The camera of a lifting drone hangs on four rubber balls that keep rotor shake out of the picture. We need the fixed plate that the balls hang from. Take its centre as datum. Above it, four round spacers, 6 mm across and tapped M3, come down from the battery box at x = ±16, y = ±32; screws enter from below. The balls snap into the plate at x = ±28, y = ±48. Each has a neck 7 mm across and 2 mm long, between a shoulder 11 mm across and a head 10 mm across. Gimbal and camera weigh 0.3 kg, so a 5 g touchdown pulls with 15 N in all. Keep it light. Outdoor air, 150 a year.

All holes are parallel and the load is small, so this is a flat plate, laser cut and anodised. The balls' necks are 2 mm long, which fixes the thickness. In 7075-T6 that is ample for 15 N.

The outline is 72 x 112 mm with 8 mm corners centred on the balls. This leaves 4.5 mm of metal round each 7 mm hole and carries the whole 11 mm shoulder. The spacers' screws pass 3.4 mm holes.

Nothing is fastened at the middle of the long sides, so a 36 mm radius scoops each of them out, down to a waist of 36 mm. That removes a fifth of the plate, about 9 g, and still leaves 12 mm between the scoop and the nearest screw hole. The cut edges are broken before anodising, so that they don't nick the rubber.

The model, in CadQuery:

```python
"""Damper plate."""

import cadquery as cq

CLEAR = {3: 3.4, 4: 4.5}
DAMPERS = [(sx * 28, sy * 48) for sx in (1, -1) for sy in (1, -1)]
GIMBAL_POSTS = [(sx * 16, sy * 32) for sx in (1, -1) for sy in (1, -1)]
GIMBAL_T = 2
DAMPER_NECK = 7


def damper_blank(thickness):
    return (
        cq.Workplane("XY")
        .rect(2 * DAMPERS[0][0] + 16, 2 * DAMPERS[0][1] + 16)
        .extrude(thickness)
        .edges("|Z")
        .fillet(8)
        .faces(">Z")
        .workplane(origin=(0, 0, 0))
        .pushPoints([(DAMPERS[0][0] + 26, 0), (-DAMPERS[0][0] - 26, 0)])
        .circle(36)
        .cutThruAll()
    )


thickness = GIMBAL_T
holes = [(DAMPER_NECK, DAMPERS), (CLEAR[3], GIMBAL_POSTS)]

result = damper_blank(thickness)
for d, places in holes:
    result = (
        result.faces(">Z")
        .workplane(origin=(0, 0, 0))
        .pushPoints(places)
        .hole(d)
    )
```
